- The driving gear of a linear axis: one turn must move the carriage 138.2 mm.
- Datum: the end face of a 6204 bearing, on the shaft axis. The gear butts on its inner ring, 28.8 mm across.
- Shaft: seat of 18.03 mm, running 27 mm from the datum, with a key 6 mm wide and 20 mm long.
- A fixed clamping ring with a 41 mm bore surrounds the axis up to 2 mm from the datum.
- Rack: from 4 to 29 mm from the datum, pitch line 22 mm below the axis. Normal module 2, pressure angle 20°, helix 17.34° right-hand, pitch 6.582 mm along the travel.
- Load: 1,000 N at the teeth, reversing, and 2,500 N in a stop. No play on the shaft.
- Open to dust, greased by hand and often late.
- 8,000 h at 434 rpm.
- 200 a year.

138.2 mm per turn over a pitch of 6.582 mm gives 21 teeth, on a pitch circle of 44 mm. They are left-hand to suit the rack, 48 mm over the tips, and thinned by 0.04 mm for backlash.

The face is 20 mm wide. At this helix the overlap is 0.95, so load passes smoothly between teeth. Bending at the root is about 1,000/(20 x 2 x 0.33) = 76 MPa, and 190 MPa in a stop.

A hub 28 mm across and 4 mm long stays on the bearing's inner ring and carries the teeth 2 mm past the clamping ring. The total of 24 mm leaves 3 mm of shaft for a circlip.

C45 can be hobbed soft and then hardened at the teeth, which dust and late greasing call for. Hardening moves the bore, so the bore is ground afterwards, to 18 H6 for a press fit. The keyway is broached right through, 0.03 mm narrower than the key, so a reversal finds no play.

The part in CadQuery (millimetres):

```python
"""Pinion. z = 0 is the end of the hub, which bears on the locating bearing. The keyway lies toward +x, under a tooth at the middle of the face."""

import math
import cadquery as cq

LEAD_IN = 0.5
MODULE, PRESSURE_ANGLE, PITCH_RADIUS = 2, 20, 22
TEETH = 21
TOOTH_THINNING = 0.04  # on each of the two
PINION_ROOT_RADIUS = 1
TOOTH_PITCH = 2 * math.pi * PITCH_RADIUS / TEETH
HELIX = math.degrees(math.acos(math.pi * MODULE / TOOTH_PITCH))
SLANT, FLANK_SLOPE = math.tan(math.radians(HELIX)), math.tan(math.radians(PRESSURE_ANGLE)) / math.cos(math.radians(HELIX))
TIP_RADIUS, DEDENDUM = PITCH_RADIUS + MODULE, 1.25 * MODULE
PINION_FACE, PINION_BORE, HUB_DIAMETER, HUB_LENGTH, HUB_RADIUS = 20, 18, 28, 4, 0.8
PINION_LENGTH = HUB_LENGTH + PINION_FACE
KEY, HUB_KEYWAY_DEPTH = 6, 2.8  # DIN 6885
KEYWAY_TIGHT = 0.03  # each keyway is P9, so much narrower than its key, for a load that reverses
KEYWAY_WIDTH = KEY - KEYWAY_TIGHT


def pinion_gap():
    """One tooth gap about +x, in the plane of rotation, with involute flanks."""
    pressure = math.atan(FLANK_SLOPE)
    base, root, beyond = PITCH_RADIUS * math.cos(pressure), PITCH_RADIUS - DEDENDUM, PITCH_RADIUS + DEDENDUM
    at_base = (TOOTH_PITCH / 4 + TOOTH_THINNING / 2) / PITCH_RADIUS - (math.tan(pressure) - pressure)
    polar = lambda r, a: (r * math.cos(a), r * math.sin(a))
    rolls = [math.sqrt((beyond / base) ** 2 - 1) * k / 7 for k in range(8)]
    flank = [polar(base * math.hypot(1, t), at_base + t - math.atan(t)) for t in rolls]
    other_flank = [(x, -y) for x, y in flank]
    # The root fillets meet the radial sides at fillet_top and the root circle at +-at_root
    fillet_centre = root + PINION_ROOT_RADIUS
    fillet_top = math.sqrt(fillet_centre**2 - PINION_ROOT_RADIUS**2)
    at_root = at_base - math.asin(PINION_ROOT_RADIUS / fillet_centre)
    return (
        cq.Workplane("XY")
        .moveTo(*flank[-1])
        .spline(flank[-2::-1], includeCurrent=True)
        .lineTo(*polar(fillet_top, at_base))
        .tangentArcPoint(polar(root, at_root), relative=False)
        .threePointArc((root, 0), polar(root, -at_root))
        .tangentArcPoint(polar(fillet_top, -at_base), relative=False)
        .lineTo(*other_flank[0])
        .spline(other_flank[1:], includeCurrent=True)
        .close()
    )


# The flanks are crowned 0.015 along the face, so that they don't bear on an edge: drawn without it
bore, hub, tip = PINION_BORE / 2, HUB_DIAMETER / 2, TIP_RADIUS
run = PINION_FACE + 2 * LEAD_IN
twist = -math.degrees(run * SLANT / PITCH_RADIUS)
gap = pinion_gap().twistExtrude(run, twist)
gaps = (
    cq.Workplane("XY", origin=(0, 0, HUB_LENGTH - LEAD_IN))
    .polarArray(0, 180 / TEETH - twist / 2, 360, TEETH)
    .eachpoint(lambda loc: gap.val().moved(loc), useLocalCoordinates=True)
)
blank = (
    cq.Workplane("XZ")
    .moveTo(bore + LEAD_IN, 0)
    .lineTo(hub - LEAD_IN, 0)
    .lineTo(hub, LEAD_IN)
    .lineTo(hub, HUB_LENGTH - HUB_RADIUS)
    .tangentArcPoint((hub + HUB_RADIUS, HUB_LENGTH), relative=False)
    .lineTo(tip - LEAD_IN, HUB_LENGTH)
    .lineTo(tip, HUB_LENGTH + LEAD_IN)
    .lineTo(tip, PINION_LENGTH - LEAD_IN)
    .lineTo(tip - LEAD_IN, PINION_LENGTH)
    .lineTo(bore + LEAD_IN, PINION_LENGTH)
    .lineTo(bore, PINION_LENGTH - LEAD_IN)
    .lineTo(bore, LEAD_IN)
    .close()
    .revolve(360, (0, 0, 0), (0, 1, 0))
)
keyway = cq.Workplane("XY").box(bore + HUB_KEYWAY_DEPTH, KEYWAY_WIDTH, PINION_LENGTH, centered=(False, True, False))

result = blank.cut(gaps.combine()).cut(keyway)
```
